This link joins the shoulder and elbow drives of a 12 kg robot arm and hides the cables between them. With the shoulder output's face as zero, and distances measured back toward the drive housings, that output has a Ø56 pilot, twelve M6 threads and a 4 mm dowel on Ø76; the elbow output, on a parallel axis 690 mm away, faces the same way at 9 mm, with a Ø42 pilot, eight M5 threads and a 4 mm dowel on Ø56, both dowels lying on the same side, square to the line of centres. Fixed gears of Ø142 and Ø110 reach into the link from housings of Ø153 and Ø118, whose faces lie at 36 and 40 mm and carry seals of Ø147 and Ø115 that need a running face 1 mm away; peak torques are 459 and 204 N m, 25 kg hangs beyond the elbow, coolant splashes, and 600 are needed a year.

The link has to be stiff, closed and hollow, so I cast it in A356 round a sand core and machine only the two joints and the cover seats. Gravity bends it across its width, so it is wide, about 132 mm at mid-length, and only 54 mm thick, with walls of about 4.5 mm, but only 3 mm round the elbow's bore.

Each end is a cup. Bores of Ø144 and Ø112 clear the fixed gears by 1 mm all round, and the rims are the seals' running faces. Webs 10 and 8 mm thick sit on the outputs. At the shoulder each M6 must pass 459 / (12 × 0.038) = 1.0 kN by friction, which a well-tightened screw does.

The screws go in from the far side, through openings of Ø91 and Ø71. These clear the outermost screw heads, at Ø86 and Ø64.5, and also give access to the cables. Each opening has a recess, a bead channel and four threads for a flush cover.

The part in FreeCAD (millimetres):

```python
"""Upper arm. z runs from the shoulder's axis to the elbow's, and both axes lie along y.

The brief's zero, the shoulder output's face, is at y = 123.5, and the drive housings lie toward -y.
Joints are numbered from the base: J2 is the shoulder and J3 the elbow.
"""

import FreeCAD as App
import Part
from FreeCAD import Vector
from math import cos, radians, sin, sqrt

UPPER_LENGTH = 690
SHOULDER_SEAM = 88
ELBOW_SEAM = 84
GAP = 1
STOCK = 2  # on cast faces that are machined
WALL = 4.5
MARK_D, MARK_DEPTH, MARK_FROM_SEAM = 3, 0.5, 5  # a dimple that lines up with the elbow housing's when J3 stands at zero
SHOULDER_R = 76.5
ELBOW_R = 59
UPPER_END_R = (77.3, 59.8)
UPPER_WAIST, UPPER_BACK, UPPER_BACK_CROWN, UPPER_BACK_EDGE = 2.5, 164, 600, 12
UPPER_FRONT, UPPER_FRONT_CROWN, UPPER_FRONT_EDGE, UPPER_BLEND = 110, 130, 8, 20
CLEAR = {2.5: 2.9, 3: 3.4, 4: 4.5, 5: 5.5, 6: 6.6}
DOWEL_D = 4
DOWEL_PLAY = 0.03

# Sizes of each drive module's output and the link on it. z = 0 is its seat in the casting, and +z points to its output.
# deep is the depth of that seat under the casting's face, and hub_room is in the link, round the gear.
J2 = dict(deep=32, z_out=68, hub_room=72, pilot_d=56, link_pcd=76, link_count=12, link_screw=6, web=10)
J3 = dict(deep=24, z_out=55, hub_room=56, pilot_d=42, link_pcd=56, link_count=8, link_screw=5, web=8)


def along_y(y, z):
    """A frame whose z axis lies along +y."""
    return App.Placement(Vector(0, y, z), App.Rotation(Vector(1, 0, 0), -90))


UPPER_HUBS = (along_y(SHOULDER_SEAM - J2["deep"] - GAP / 2, 0),
              along_y(ELBOW_SEAM - J3["deep"] - GAP / 2, UPPER_LENGTH))
BEAD = 0.8


def ring(pcd, angles):
    """Points on a bolt circle: at these angles, or so many at even steps from half a step."""
    if isinstance(angles, int):
        angles = [(k + 0.5) * 360 / angles for k in range(angles)]
    return [(pcd / 2 * cos(radians(a)), pcd / 2 * sin(radians(a))) for a in angles]


COVER_T = 4
COVER_GAP = 0.4
COVER_BOSS = 7
CHANNEL_INSET, CHANNEL_W = 1.2, 1.5  # for the foam bead under a cover
ROUND_COVER_ANGLES = (45, 135, 225, 305)  # one screw is out of step, so that the crown lies only one way
# Flush round covers. z = 0 is a cover's ledge.
SHOULDER_COVER = dict(r=56, hole_r=45.5, screws=ring(102, ROUND_COVER_ANGLES),
                      frame=along_y(UPPER_BACK - COVER_T - 0.5, 0))
ELBOW_COVER = dict(r=45, hole_r=35.5, screws=ring(80, ROUND_COVER_ANGLES),
                   frame=along_y(UPPER_BACK - COVER_T, UPPER_LENGTH))


def turned(points, frame):
    """The solid that (r, z) corners sweep about the z axis of a frame."""
    corners = [Vector(r, 0, z) for r, z in points]
    face = Part.Face(Part.makePolygon(corners + corners[:1]))
    solid = face.revolve(Vector(0, 0, 0), Vector(0, 0, 1), 360)
    return solid.transformed(frame.toMatrix())


def drilled(d, spots, low, high, frame):
    return [Part.makeCylinder(d / 2, high - low, Vector(x, y, low)).transformed(frame.toMatrix()) for x, y in spots]


def hub_profile(m):
    """What is machined out of a link for an output: face, room for the gear, web and pilot bore."""
    face, room, pilot, z_out = m["deep"] + GAP, m["hub_room"], m["pilot_d"] / 2, m["z_out"]
    top = z_out + m["web"] + 4
    return [(0, 0), (room + 12, 0), (room + 12, face), (room, face), (room, z_out), (pilot + 0.5, z_out),
            (pilot, z_out + 0.5), (pilot, top), (0, top)]


def hub_holes(m, frame):
    low, high = m["z_out"] - 1, m["z_out"] + m["web"] + 1
    return [*drilled(CLEAR[m["link_screw"]], ring(m["link_pcd"], m["link_count"]), low, high, frame),
            *drilled(DOWEL_D + DOWEL_PLAY, [(m["link_pcd"] / 2, 0)], low, high, frame)]


def cover_cuts(c, floor):
    """A cover's recess, the channel for its bead, its opening down to floor, and its tapped holes."""
    r, hole_r = c["r"], c["hole_r"]
    inner, outer = r - CHANNEL_INSET - CHANNEL_W / 2, r - CHANNEL_INSET + CHANNEL_W / 2
    recess = turned([(0, floor), (hole_r, floor), (hole_r, 0), (inner, 0), (inner, -BEAD), (outer, -BEAD), (outer, 0),
                     (r + COVER_GAP, 0), (r + COVER_GAP, 10), (0, 10)], c["frame"])
    return [recess, *drilled(3, c["screws"], -COVER_BOSS - 0.5, 1, c["frame"])]


def cover_ledge(c):
    """Metal under a cover's rim and screws, which the core leaves."""
    ledge = Part.makeCylinder(c["r"] + 3, COVER_BOSS + 3, Vector(0, 0, -COVER_BOSS))
    return ledge.transformed(c["frame"].toMatrix())


def plan(radii, low, high, back, front, waist=0):
    """A link's outline seen along y: two round ends at heights low and high, joined by slightly hollow flanks."""
    length = high - low
    s0, s1 = ((radii[0] - radii[1] + k * 4 * waist) / length for k in (1, -1))
    c0, c1 = sqrt(1 - s0 * s0), sqrt(1 - s1 * s1)
    (x0, z0), (x1, z1) = (radii[0] * c0, low + radii[0] * s0), (radii[1] * c1, high + radii[1] * s1)
    flanks = []
    for k in (1, -1):
        spline = Part.BSplineCurve()
        spline.interpolate(Points=[Vector(k * x0, back, z0), Vector(k * x1, back, z1)],
                           InitialTangent=Vector(-k * s0, 0, c0), FinalTangent=Vector(-k * s1, 0, c1))
        flanks.append(spline.toShape())
    low_end = Part.Arc(Vector(x0, back, z0), Vector(0, back, low - radii[0]), Vector(-x0, back, z0)).toShape()
    high_end = Part.Arc(Vector(x1, back, z1), Vector(0, back, high + radii[1]), Vector(-x1, back, z1)).toShape()
    wire = Part.Wire([low_end, flanks[1], high_end, flanks[0]])
    return Part.Face(wire).extrude(Vector(0, front - back, 0))


def crown(radius, y, way):
    """A round bar along z whose skin touches y from the side that way points to."""
    return Part.makeCylinder(radius, UPPER_LENGTH + 260, Vector(0, y + way * radius, -130))


def barrel(radius, z, way):
    """A round bar along y, with its seam at the link's end."""
    bar = Part.makeCylinder(radius, 140)
    turn = App.Rotation(Vector(0, 0, way), Vector(way, 0, 0), Vector(0, 1, 0), "ZXY")
    return bar.transformed(App.Placement(Vector(0, 60, z), turn).toMatrix())


def upper_skin():
    front = crown(UPPER_FRONT_CROWN, UPPER_FRONT, 1)
    front = front.fuse(barrel(SHOULDER_R, 0, -1))
    front = front.fuse(barrel(ELBOW_R, UPPER_LENGTH, 1))
    # Where two round bodies run into each other
    front = front.makeFillet(UPPER_BLEND, [e for e in front.Edges if isinstance(e.Curve, Part.BSplineCurve)])

    skin = plan(UPPER_END_R, 0, UPPER_LENGTH, 70, 180, UPPER_WAIST)
    skin = skin.common(crown(UPPER_BACK_CROWN, UPPER_BACK, -1))
    back = max(skin.Faces, key=lambda f: f.CenterOfMass.y)
    skin = skin.makeFillet(UPPER_BACK_EDGE, back.Edges)
    skin = skin.common(front)
    flanks = [f for f in skin.Faces if isinstance(f.Surface, Part.SurfaceOfExtrusion)
              or isinstance(f.Surface, Part.Cylinder) and round(f.Surface.Radius, 1) in UPPER_END_R]
    edges = [e for f in flanks for e in f.Edges
             if not isinstance(e.Curve, (Part.Line, Part.LineSegment))
             and e.CenterOfMass.y < UPPER_BACK - UPPER_BACK_EDGE - 8]
    return skin.makeFillet(UPPER_FRONT_EDGE, edges)


def web_plug(m, frame, radius):
    """Metal of a link's barrel and web, which its core leaves."""
    top = m["z_out"] + m["web"] + STOCK
    return turned([(0, 0), (radius, 0), (radius, top - 1.2), (0, top + 0.6)], frame)


def cover_floor(c, m, frame):
    """Height of a web's outer face in its cover's frame."""
    return frame.Base.y + m["z_out"] + m["web"] - c["frame"].Base.y


UPPER_ENDS = tuple(zip((J2, J3), UPPER_HUBS, (SHOULDER_COVER, ELBOW_COVER)))


def upper_core():
    core = plan([r - WALL - 0.3 for r in UPPER_END_R], 0, UPPER_LENGTH, 90, 180, UPPER_WAIST)
    core = core.common(crown(UPPER_BACK_CROWN, UPPER_BACK - WALL, -1))
    back = max(core.Faces, key=lambda f: f.CenterOfMass.y)
    core = core.makeFillet(UPPER_BACK_EDGE - WALL, back.Edges)
    core = core.common(crown(UPPER_FRONT_CROWN - WALL, UPPER_FRONT + WALL, 1))
    front = min(core.Faces, key=lambda f: f.CenterOfMass.y)
    core = core.makeFillet(UPPER_FRONT_EDGE - WALL, front.Edges)
    for (m, frame, c), radius in zip(UPPER_ENDS, UPPER_END_R):
        core = core.cut(web_plug(m, frame, radius))
        core = core.cut(cover_ledge(c))
    return core


arm = upper_skin().cut(upper_core())
for m, frame, c in UPPER_ENDS:
    arm = arm.cut(turned(hub_profile(m), frame))
    for tool in cover_cuts(c, cover_floor(c, m, frame)) + hub_holes(m, frame):
        arm = arm.cut(tool)

zero_mark = Part.makeCylinder(MARK_D / 2, MARK_DEPTH + 2,
                              Vector(-ELBOW_R + MARK_DEPTH, ELBOW_SEAM + MARK_FROM_SEAM, UPPER_LENGTH), Vector(-1, 0, 0))
arm = arm.cut(zero_mark)

result = arm
Part.show(result)
```
